A belt drive on top of a robot arm's column needs a cover that keeps fingers and splashes out. It sits on a plate that spans x −40 to 60 and y ±48 mm with 8 mm corner radii; above that plate, pulleys up to 23 mm across stand at (−12, 13) and (36, −23) with a belt between them, and the tallest thing is a shaft end 15 mm up. M3 threads are ready in the plate at (−25, −28) and (42, 26), and the column's rear cover ends 19 mm above the plate, where the top should lie flush. It bears no load beyond a hand's touch, is wiped daily, and 100 are needed a year.

At 100 a year a mould does not pay, and the cap is a thin box with two pillars, so it is printed in PA12 powder and painted. Printing also needs no draft, and the sides rise straight from the plate's outline.

The cap is 19 mm high, to end level with the rear cover. Walls and top are 2 mm thick, which leaves 17 mm inside and 2 mm above the shaft end.

Two pillars of 11 mm carry the screws down to the plate, so tightening them does not bend the top. They stand on either side of the belt's diagonal, about 24 mm clear of it. The screw heads sit in 6.5 mm recesses, 4 mm deep, and stay below the surface. The top edge is rounded by 1.5 mm for wiping.

CAD program (CadQuery, mm):

```python
"""Column cap. Heights count from the foot of the arm; the plate's top, on which the cap stands, is at z = 445."""

import cadquery as cq

COLUMN_X = (-40, 60)
COLUMN_Y = 48
COLUMN_R = 8
COLUMN_Z, COLUMN_TOP, HEAD_T = (65, 429), 464, 16
HEAD_TOP = COLUMN_Z[1] + HEAD_T
CAP_SCREWS = [(-25, -28), (42, 26)]


def column_plan(z0, z1, inset=0):
    """The column's rounded outline, drawn in by inset, between two heights."""
    x0, x1 = COLUMN_X
    return (
        cq.Workplane("XY", origin=((x0 + x1) / 2, 0, z0))
        .rect(x1 - x0 - 2 * inset, 2 * (COLUMN_Y - inset))
        .extrude(z1 - z0)
        .edges("|Z")
        .fillet(COLUMN_R - inset)
    )


def make_column_cap():
    cap = column_plan(HEAD_TOP, COLUMN_TOP).faces(">Z").edges().fillet(1.5)
    cap = cap.cut(column_plan(HEAD_TOP, COLUMN_TOP - 2, inset=2))
    posts = (
        cq.Workplane("XY", origin=(0, 0, HEAD_TOP))
        .pushPoints(CAP_SCREWS)
        .circle(11 / 2)
        .extrude(COLUMN_TOP - 1 - HEAD_TOP)
    )
    return (
        cap.union(posts)
        .faces(">Z")
        .workplane(origin=(0, 0, COLUMN_TOP))
        .pushPoints(CAP_SCREWS)
        .cboreHole(3.6, 6.5, 4)
    )


result = make_column_cap()
```
